This plate joins a sorting robot's column to its base and closes the base from above; 1,000 a year. All sizes count from the column's axis. The column is an aluminium tube, 100 mm outside and 90 inside, with two cables in it. Four aluminium gussets run out on the diagonals to 128 mm. Below, also on the diagonals, stand four posts, 45 mm wide across the diagonal, each with two M6 threads 26 mm apart and 146 mm out. The cover around the plate has an opening of 202.5 mm radius. A person leaning on a corner of the head puts 102 N m into the column, nearly along a diagonal. Fuses lie underneath, 113 to 125 mm ahead and up to 22 mm aside, and need an opening for a hand. Its lid is 6 mm thick, rests on a seal pressed to 2 mm, and should end flush.

Lid and seal add up to 8 mm, and that sets the plate's thickness. Strength would allow less: two opposite posts take 102/0.292 = 350 N each, and the gussets end only 18 mm short of the screws. That makes 350 × 18/(45 × 8²/6) = 13 MPa. Aluminium 6061 welds to the tube and gussets, and a laser cuts the outline.

The disc has a radius of 198 mm, which leaves a 4.5 mm gap to the cover. An 80 mm hole passes the cables and their plugs.

The hand opening is a sector from 78 to 177 mm radius. Its flanks run parallel to the diagonals, 41 mm from them, which keeps 18 mm between opening and posts for whatever carries the lid. Over the fuses it is 110 to 134 mm wide. Eight 6.6 mm holes in pairs meet the posts.

The part in FreeCAD (millimetres):

```python
"""Foot plate."""

import math
import FreeCAD as App
import Part
from FreeCAD import Vector

FOOT_R = 198
FOOT_T = 8
FOOT_SCREW_R = 146
FOOT_SCREW_PAIR = 26
DIAGONALS = (45, 135, 225, 315)
HATCH_R = (78, 177)
HATCH_MARGIN = 41  # from the gussets
CABLE_WAY = 80
CLEAR = {3: 3.4, 4: 4.5, 5: 5.5, 6: 6.6, 8: 9}
SIDES = (1, -1)


def turned(x, y, degrees):
    c, s = math.cos(math.radians(degrees)), math.sin(math.radians(degrees))
    return x * c - y * s, x * s + y * c


def outline(corners):
    """A flat face through corners (x, y)."""
    points = [Vector(x, y, 0) for x, y in corners]
    return Part.Face(Part.makePolygon(points + points[:1]))


FOOT_SCREWS = [turned(FOOT_SCREW_R, s * FOOT_SCREW_PAIR / 2, a) for a in DIAGONALS for s in SIDES]


def holes(shape, d, places):
    """Cuts round holes from the shape."""
    return shape.cut([Part.makeCylinder(d / 2, FOOT_T, Vector(x, y, 0)) for x, y in places])


def hatch():
    apex = HATCH_MARGIN * math.sqrt(2)
    ring = Part.makeCylinder(HATCH_R[1], FOOT_T).cut(Part.makeCylinder(HATCH_R[0], FOOT_T))
    wedge = outline([(0, -apex), (-FOOT_R, -apex - FOOT_R), (FOOT_R, -apex - FOOT_R)])
    shape = ring.common(wedge.extrude(Vector(0, 0, FOOT_T))).Solids[0]
    corners = [e for e in shape.Edges if e.BoundBox.ZLength > FOOT_T / 2]
    return shape.makeFillet(3, corners)


plate = Part.makeCylinder(FOOT_R, FOOT_T)
plate = plate.cut(hatch())
plate = holes(plate, CABLE_WAY, [(0, 0)])
plate = holes(plate, CLEAR[6], FOOT_SCREWS)

result = plate
Part.show(result)
```
